We need the body that hangs at the end of a palletizer's forearm and carries the gripper drive. The datum is its pivot axis, in the forearm's mid-plane.

The pivot sits in a fork 82 mm wide, on two bearings 50 x 80 x 20 with seals 60 x 80 x 8. A levelling rod pulls on a pin 310 mm forward and 245 up; the pin needs a face 110 mm left of the mid-plane, a 40 mm bore and four M8 threads on a 71 circle. The gripper's upright axis lies 230 mm forward. On it a motor stands on a face 48 mm below the pivot (110 spigot, four M8 on 145), and a reducer hangs from a face 228 below (160 spigot, twelve M8 on 174), true to each other within 0.03 mm. Grease fills the room between; it needs two G1/8 ports on the right, an outlet 185 below the pivot and a vent 95 below. A hose clamp needs an M6 thread in front, 340 forward and 80 below, and the zero gauge an 8 mm hole in the housing's right side, 214 below.

Load: 195 kg; rod force about 4 kN, perhaps 30 in an emergency stop; twist about 2.3 kN m. Keep it light. 120 a year.

Bearing lug, drive housing and rod arm point three ways, and bolting them together would add weight and joints. I cast them as one in A356 aluminium, in sand, and have the casting hardened to T6, which the yield below depends on.

The housing is a barrel of 100 mm radius around a room of about 75, which leaves metal on both sides of the reducer's screws at 87. Both pilots are finished in one set-up, the motor's through the barrel, so they share an axis.

Twist comes in at the lug. The neck between lug and barrel is therefore a closed box, cored from the barrel, that widens from 26 to 64 mm inside. A 26 mm thick horn with a three-cornered window reaches up to the rod's pin, and a deck ties it to the neck. At 30 kN I estimate 132 MPa in that deck, against a yield of 165; its inside corners may give a little, which I accept for an emergency.

CAD program (build123d, mm):

```python
"""Wrist. The origin is on the pivot axis, in the forearm's mid-plane: X points forward, Y up and Z to the right.
The directions UP and DOWN are those of a drawing seen from the right: they run along Z, and so mean right and left on the robot."""

import functools
from dataclasses import dataclass
from math import cos, hypot, radians, sin, tan
from build123d import *

UP = (0, 0, 1)
DOWN = (0, 0, -1)
NORTH = (0, 1, 0)
SOUTH = (0, -1, 0)
EAST = (1, 0, 0)
PORT = 9.73  # G1/8
PITCH = {3: 0.5, 4: 0.7, 5: 0.8, 6: 1, 8: 1.25, PORT: 0.907, 10: 1.5, 12: 1.75, 16: 2, 20: 2.5, 24: 3}
DRAFT = 1.5
SLOPE = tan(radians(DRAFT))
ALLOY_FIT = 0.07  # taken off the seats of the bearings' outer rings for a press fit, which loses 0.03 in aluminium when 30 degrees warmer


def face(x, y, z, way):
    return Plane((x, y, z), x_dir=NORTH if way[0] else EAST, z_dir=way)


def polar(r, angle):
    return r * cos(radians(angle)), r * sin(radians(angle))


def ring(pcd, count, start=None):
    return [polar(pcd / 2, (180 / count if start is None else start) + 360 * k / count) for k in range(count)]


@dataclass(frozen=True)
class Holes:
    """Equal holes in a face. kind: drilled, tapped, reamed, bored or milled. head: (d, depth) of a counterbore, or (d,) of a countersink.
    wall: how far the tap drill runs on through."""
    face: Plane
    d: float
    depth: float
    kind: str = "drilled"
    at: list = ((0, 0),)
    head: tuple = ()
    through: bool = False
    wall: float = 0

    def places(self, lift=0):
        return [self.face.location * Pos(x, y, lift) for x, y in self.at]

    def threads(self):
        return [{"male": False, "d": self.d, "pitch": PITCH[self.d], "from": tuple(a.position), "to": tuple(b.position)}
                for a, b in zip(self.places(), self.places(-self.depth))]


def tapped(on, at, m, depth, through=False):
    return Holes(on, m, depth, "tapped", at, through=through)


def grease_port(on, wall, at=((0, 0),)):
    return Holes(on, PORT, 14, "tapped", at, wall=wall)


def bored(on, d, depth, through=False):
    return Holes(on, d, depth, "bored", through=through)


FRONT_LEVER = (310, 245)
FLANGE_X = 230  # the gripper's axis ahead of the wrist pivot
ZERO_D = 8
LEVEL_IN = 190
LEVEL_OUT = 222


@dataclass(frozen=True)
class Servo:
    square: float
    spigot: float
    pcd: float
    screw: int
    flange: float
    body: float
    length: float
    cap_d: float
    shaft: float
    shaft_l: float
    key: tuple  # width, height, length, depth in the shaft
    rotor_d: float
    bearing: tuple
    set_screw: int


SMALL = Servo(130, 110, 145, 8, 14, 195, 238, 92, 22, 55, (6, 6, 40, 3.5), 66, (25, 52, 15), 6)
SMALL_AT = ring(SMALL.pcd, 4)
O_GROOVE = 4
O_DEPTH = 2.3
O_GAP = 5
ELBOW_BEARING = (70, 100, 20)
FORK_BEARING = (50, 80, 20)
LEVEL_BEARING = (40, 68, 19)
ELBOW_SEAL, FORK_SEAL, LEVEL_SEAL = (80, 100, 10), (60, 80, 8), (50, 68, 7)
ELBOW_SEAT, FORK_SEAT, LEVEL_SEAT = (b[2] + s[2] + 1 for b, s in ((ELBOW_BEARING, ELBOW_SEAL), (FORK_BEARING, FORK_SEAL), (LEVEL_BEARING, LEVEL_SEAL)))
FORK_SHOULDER = 72
LUG = 38
EYE_R = 62
LEVEL_PIN_AT = ring(71, 4)
LEVEL_FLANGE = 10
EYE_W = 56
EYE_GAP = 2


def lug_bores(x, y, fit):
    """Seats for two tapered bearings and their seals, and the shoulder between them."""
    return [bored(face(x, y, -LUG, DOWN), FORK_BEARING[1] - fit, FORK_SEAT), bored(face(x, y, LUG, UP), FORK_BEARING[1] - fit, FORK_SEAT),
            Holes(face(x, y, LUG - FORK_SEAT, UP), FORK_SHOULDER, 2 * (LUG - FORK_SEAT), "milled", through=True)]


def pin_seat(on):
    return [bored(on, LEVEL_BEARING[0], LEVEL_OUT - LEVEL_IN, True), tapped(on, LEVEL_PIN_AT, 8, 19)]


PIN_BOSS_R = 50
HORN_FACE = LEVEL_IN - 2 * (LEVEL_FLANGE + EYE_GAP) - EYE_W
HORN = [(72, -92, 14), (356, -116, 16), (356, 245), (272, 262), (72, 66, 22)]
HORN_WINDOW = [(112, -26, 14), (282, -26, 14), (282, 146, 26)]
HORN_WEB = (-107, -81)
WRIST_NECK = [(0, -56, 56, -35, 35), (60, -94, 30, -36, 36), (150, -118, -54, -58, 58)]
WRIST_DECK = [(80, -90, 12), (170, -101, 200), (340, -103, 8), (340, -56, 8), (80, -54, 12)]
NECK_ROOM = [(55, -38, 28, 13), (110, -64, 22, 21), (170, -90, 13, 32)]  # the neck is a closed box, cored from the barrel: x, y, half height, half width
WRIST_DRUM_R, WRIST_BARREL_R, WRIST_TOP, WRIST_STEP, WRIST_SOLE, WRIST_ROOM_R, WRIST_ROOF = 104, 100, -48, -122, -228, 74, -76
WRIST_CASE_D = 160
WRIST_CASE_AT = ring(174, 12)
WRIST_PAD, WRIST_FOOT = face(FLANGE_X, WRIST_TOP, 0, NORTH), face(FLANGE_X, WRIST_SOLE, 0, SOUTH)
WRIST_LUG, HORN_SEAT = lug_bores(0, 0, ALLOY_FIT), pin_seat(face(*FRONT_LEVER, -HORN_FACE, DOWN))
WRIST_MOTOR_SEAT = [bored(WRIST_PAD, SMALL.spigot, WRIST_TOP - WRIST_ROOF, True), tapped(WRIST_PAD, SMALL_AT, SMALL.screw, 20)]
WRIST_REDUCER_SEAT = [bored(WRIST_FOOT, WRIST_CASE_D, 24), tapped(WRIST_FOOT, WRIST_CASE_AT, 8, 21)]
WRIST_PORTS = [grease_port(face(FLANGE_X, y, r, UP), r - WRIST_ROOM_R + 1) for y, r in ((-185, WRIST_BARREL_R), (-95, WRIST_DRUM_R))]  # outlet and vent
WRIST_ZERO = Holes(face(FLANGE_X, WRIST_SOLE + 14, WRIST_BARREL_R - 1.5, UP), ZERO_D, 10, "reamed")
HOSE_CLAMP_TAP = tapped(face(WRIST_DECK[2][0], -80, 0, EAST), [(0, 0)], 6, 16)


def outline(corners):
    """A sketch through corners (x, y) or (x, y, radius)."""
    with BuildSketch() as sketch:
        Polygon(*[c[:2] for c in corners], align=None)
        for x, y, *radius in corners:
            if radius:
                fillet(sketch.vertices().sort_by_distance((x, y, 0))[0], radius[0])
    return sketch.sketch


def chamfered(profile):
    """The corners of a turned profile; a corner (r, z, c) is broken by c."""
    points = []
    for k, (r, z, *c) in enumerate(profile):
        for other in (profile[k - 1], profile[(k + 1) % len(profile)]) if c else ():
            step = c[0] / hypot(other[0] - r, other[1] - z)
            points.append((r + (other[0] - r) * step, z + (other[1] - z) * step))
        points += [] if c else [(r, z)]
    return points


def turned(profile):
    with BuildPart() as part:
        with BuildSketch(Plane.XZ):
            Polygon(*chamfered(profile), align=None)
        revolve()
    return part.part


def sleeve(inside, outside, z0, z1):
    return turned([(inside / 2, z0), (outside / 2, z0), (outside / 2, z1), (inside / 2, z1)])


def hole_profile(h):
    r, lead = h.d / 2, {"bored": 1, "reamed": 0.5}.get(h.kind, 0)
    mouth = [(r + lead, 0), (r, -lead)] if lead else [(r, 0)]
    if len(h.head) == 2:
        mouth = [(h.head[0] / 2, 0), (h.head[0] / 2, -h.head[1]), (r, -h.head[1])]
    elif h.head:
        mouth = [(h.head[0] / 2, 0), (r, r - h.head[0] / 2)]
    depth = h.depth + h.through
    floor = [(r, -depth), (0, -depth)]
    if h.kind == "tapped" and not h.through:
        core, (end, tip) = r - PITCH[h.d] / 2, (-h.wall - 1, 31) if h.wall else (-depth - 3 * PITCH[h.d], 20)
        floor = [(r, -depth), (core, -depth), (core, end), (0, end - core * tan(radians(tip)))]
    elif h.kind == "reamed" and not h.through:
        floor = [(r, -depth), (0, -depth - r * tan(radians(31)))]
    return [(0, 0), *mouth, *floor]


def drill(*patterns):
    """Cuts holes in the part that is being built."""
    add([place * shape for h in patterns for shape in [turned(hole_profile(h))] for place in h.places()], mode=Mode.SUBTRACT)


def o_groove(on, spigot):
    inside = round(spigot) + 2 * O_GAP
    return on.location * sleeve(inside, inside + 2 * O_GROOVE, -O_DEPTH, 0)


def boss(at, r, z0, z1, parting=0, edge=4, bevel=False):
    """A cast barrel along Z that leans in from the parting, with round or bevelled edges."""
    mid = min(max(parting, z0), z1)
    side = [(r - SLOPE * (mid - z0), z0), *([(r, mid)] if z0 < mid < z1 else []), (r - SLOPE * (z1 - mid), z1)]
    if edge:
        side = [(*p, edge) if p[1] != mid else p for p in side]
    profile = [(0, z0), *side, (0, z1)]
    with BuildPart() as part:
        revolve(Plane.XZ * outline(chamfered(profile) if bevel else profile))
    return Pos(*at) * part.part


def slab(shape, z0, z1, parting=0, edge=0, angle=DRAFT):
    """A cast plate of that outline, drafted both ways from the parting."""
    halves = []
    for height in (z1 - parting, z0 - parting):
        if height:
            with BuildPart() as half:
                extrude(shape, abs(height), dir=UP)
                if angle:
                    draft([f for f in half.faces() if abs(f.normal_at().Z) < 0.5], Plane.XY, angle)
                if edge:
                    fillet(half.edges().group_by(Axis.Z)[-1], edge)
            halves.append(half.part if height > 0 else half.part.mirror(Plane.XY))
    with BuildPart() as part:
        add(halves)
    return Pos(0, 0, parting) * part.part


def panel(x0, x1, y0, y1, r):
    return outline([(x0, y0, r), (x1, y0, r), (x1, y1, r), (x0, y1, r)])


def faired(rows, count=22):
    """Rows at even steps, on curves that pass through the given rows and never overshoot them."""
    rates = [[(v - u) / (b[0] - a[0]) for u, v in zip(a, b)] for a, b in zip(rows, rows[1:])]
    slopes = [rates[0], *([2 * p * q / (p + q) if p * q > 0 else 0 for p, q in zip(a, b)] for a, b in zip(rates, rates[1:])), rates[-1]]
    for i in range(count):
        x = rows[0][0] + (rows[-1][0] - rows[0][0]) * i / (count - 1)
        k = max(j for j in range(len(rows) - 1) if rows[j][0] <= x)
        h = rows[k + 1][0] - rows[k][0]
        t = (x - rows[k][0]) / h
        yield [(1 + 2 * t) * (1 - t) ** 2 * a + t * (1 - t) ** 2 * h * p + t * t * (3 - 2 * t) * b + t * t * (t - 1) * h * q
               for a, b, p, q in zip(rows[k], rows[k + 1], slopes[k], slopes[k + 1])]


def box_section(x, y0, y1, z0, z1, mid, r):
    """A section across X with round corners, whose front and back walls lean in from mid."""
    up, down = SLOPE * (z1 - mid), SLOPE * (mid - z0)
    corners = [Vector(x, y, z) for y, z in ((y1, mid), (y1 - up, z1), (y0 + up, z1), (y0, mid), (y0 + down, z0), (y1 - down, z0), (y1, mid))]
    edges, last = [], corners[0]
    for k in range(1, 7):
        here = corners[k]
        if k % 3:
            back, on = ((corners[k + n] - here).normalized() * r for n in (-1, 1))
            edges += [Edge.make_line(last, here + back), Edge.make_bezier(here + back, here + back * 0.45, here + on * 0.45, last := here + on)]
        else:
            edges.append(Edge.make_line(last, last := here))
    return Face(Wire(edges))


def girder(rows, corner, parting=0, wall=0, span=(-1e4, 1e4), count=22):
    """A cast box section lofted along X, drafted from the parting; with wall, the room inside it."""
    with BuildPart() as part:
        loft([box_section(x, y0 + wall, y1 - wall, z0 + wall, z1 - wall, (z0 + z1) / 2 if wall else parting, max(corner - wall, 6))
              for x, y0, y1, z0, z1 in faired(rows, count) if span[0] <= x <= span[1]])
    return part.part


def upright(x, z, profile):
    """A body of revolution about a vertical axis, along Y; corners (r, y) or (r, y, radius)."""
    with BuildPart() as part:
        revolve(outline(profile), Axis.Y)
    return Pos(x, 0, z) * Rot(0, 180, 0) * part.part


def wrist_pad_outline():
    half = SMALL.square / 2 + 1
    return panel(-half, half, -half, half, 14)


@functools.cache
def wrist_skin():
    with BuildPart() as part:
        add(slab(outline(HORN), *HORN_WEB, HORN_WEB[1]))
        add(slab(outline(HORN_WINDOW), HORN_WEB[0] - 5, HORN_WEB[1], HORN_WEB[1], angle=-DRAFT), mode=Mode.SUBTRACT)
        add(boss(FRONT_LEVER, PIN_BOSS_R, -HORN_FACE, LEVEL_OUT - LEVEL_IN - HORN_FACE, HORN_WEB[1], 2))
        add([girder(WRIST_NECK, 12, count=6), boss((0, 0), EYE_R, -LUG, LUG, edge=5), slab(outline(WRIST_DECK), HORN_WEB[1] - 5, 30, edge=8)])
        add(upright(FLANGE_X, 0, [(0, WRIST_SOLE), (WRIST_BARREL_R - 2, WRIST_SOLE), (WRIST_BARREL_R, WRIST_STEP - 8, 6), (WRIST_DRUM_R, WRIST_STEP, 6),
                                  (WRIST_DRUM_R, WRIST_TOP - 5, 6), (0, WRIST_TOP - 2)]))
        extrude(WRIST_PAD * wrist_pad_outline(), -8)
    return part.part


def wrist_room():
    with BuildPart() as part:
        add(upright(FLANGE_X, 0, [(0, WRIST_SOLE - 40), (WRIST_ROOM_R + 2, WRIST_SOLE - 40), (WRIST_ROOM_R, WRIST_ROOF, 10), (50, WRIST_ROOF), (50, WRIST_TOP + 40), (0, WRIST_TOP + 40)]))
        for x, y, *radii in NECK_ROOM:
            with BuildSketch(face(x, y, 0, EAST)):
                Ellipse(*radii)
        loft()
        fillet(part.faces().sort_by(Axis.X)[0].edges(), 3)
    return part.part


with BuildPart() as part:
    add(wrist_skin())
    add([wrist_room(), o_groove(WRIST_PAD, SMALL.spigot)], mode=Mode.SUBTRACT)
    drill(*WRIST_LUG, *HORN_SEAT, *WRIST_MOTOR_SEAT, *WRIST_REDUCER_SEAT, *WRIST_PORTS, HOSE_CLAMP_TAP, WRIST_ZERO)

result = part.part
```
